- Upper half of the clamp that holds a motor pod on the end of a quadcopter's arm.
- Datum: the rotor's axis at the height of the tube's axis; x runs outward, z up.
- Arm tube: aluminium, 35 x 1.5 mm, ending at x = -45 and clamped from x = -80 to its end. It has a 3.2 mm hole on top at x = -61, which must fix the pod's roll and reach. The motor's leads leave its end over a bush, whose flange stands out 1.5 mm, and turn down into the lower half.
- Lower half: a bed for the tube, with flat faces at z = 0 and M3 threads at x = -74 and -63, y = ±23.5.
- Load: 108 N upward on the rotor's axis, and a motor torque of 3.8 N m about it.
- Rotor blades sweep past about 40 mm above the tube's axis.
- The motor's outside turns about the rotor's axis: 76 mm across, from z = 2 to 39.
- Removed for repair with a hex key.
- Vibration, dust, fertiliser mist.
- 2,400 a year.

The lift acts 63 mm outboard of the clamp's middle, so the clamp carries 108 N x 0.063 m = 6.8 N m. Over an effective length of some 23 mm that is a couple of about 300 N, small for four M3 screws. A die casting in A380 fits the number and needs little machining: the joint face is the parting plane, and holes and thread are drilled in a jig. Paint keeps fertiliser off.

The half shell is 2.7 mm thick round a 35 mm bed. Its joint face stands 0.4 mm above the lower half's, so the screws squeeze the tube before the faces can meet. The ears are 5.6 mm thick, so that they don't bend across that gap.

A boss on top is tapped M3 over the tube's hole. A screw through it pegs the tube, so the pod goes back to the same angle and reach after a repair. At 22 mm high the boss stays well below the blades.

The model, in CadQuery:

```python
"""Pod cap."""

import math
import cadquery as cq

TUBE_D = 35
CLEAR = {3: 3.4, 4: 4.5, 5: 5.5}
CLAMP_X, CLAMP_D, CLAMP_GAP, CLAMP_EAR, CLAMP_SCREWS, LOCATOR_X = (-80, -41), 41, 0.4, (28, 6, 5.6), [(x, y) for x in (-74, -63) for y in (-23.5, 23.5)], -61


def tan(angle):
    return math.tan(math.radians(angle))


def rod(d, x0, x1):
    """A round along the tube's axis."""
    return cq.Workplane("YZ", origin=(x0, 0, 0)).circle(d / 2).extrude(x1 - x0)


def side_profile(corners):
    """A block, wider than the part, with the given (x, z) corners."""
    return cq.Workplane("XZ").polyline(corners).close().extrude(CLAMP_D, both=True)


def pod_saddle():
    """The tube's bed. It stops at an end wall, which covers the leads where they leave the tube."""
    x0, x1, top = CLAMP_X[0] - 3, CLAMP_X[1] - 0.5, TUBE_D / 2 + 1
    return rod(TUBE_D, x0, CLAMP_X[1] + 2).intersect(
        side_profile([(x0 - 1, 0), (x1, 0), (x1 - top * tan(4), top), (x0 - 1, top)])
    )


def clamp_ears():
    return (
        cq.Sketch()
        .polygon([
            (CLAMP_X[0], -CLAMP_EAR[0]),
            (-57, -CLAMP_EAR[0]),
            (-57, CLAMP_EAR[0]),
            (CLAMP_X[0], CLAMP_EAR[0]),
            (CLAMP_X[0], -CLAMP_EAR[0]),
        ])
        .vertices()
        .fillet(4)
    )


LOCATOR_Z, CAP_EAR_Z = TUBE_D / 2 + 4.5, CLAMP_GAP + CLAMP_EAR[2]


def pod_cap_casting():
    ears = cq.Workplane("XY").placeSketch(clamp_ears()).extrude(CAP_EAR_Z, taper=2)
    locator = (
        cq.Workplane("XY", origin=(LOCATOR_X, 0, TUBE_D / 2))
        .circle(7.5 / 2)
        .extrude(LOCATOR_Z - TUBE_D / 2, taper=3)
    )
    x0, x1, top = CLAMP_X[0] + 0.5, CLAMP_X[1] + 1.5, LOCATOR_Z + 1
    envelope = side_profile([
        (x0 + CLAMP_GAP * tan(1.5), CLAMP_GAP),
        (x1 - CLAMP_GAP * tan(2), CLAMP_GAP),
        (x1 - top * tan(2), top),
        (x0 + top * tan(1.5), top),
    ])
    return (
        rod(CLAMP_D - 0.6, CLAMP_X[0] - 1, CLAMP_X[1] + 3)
        .union(ears)
        .union(locator)
        .intersect(envelope)
        .cut(pod_saddle())
    )


result = (
    pod_cap_casting()
    .copyWorkplane(cq.Workplane("XY", origin=(0, 0, CAP_EAR_Z)))
    .pushPoints(CLAMP_SCREWS)
    .hole(CLEAR[3])
    .copyWorkplane(cq.Workplane("XY", origin=(LOCATOR_X, 0, LOCATOR_Z)))
    .hole(3)
)
```
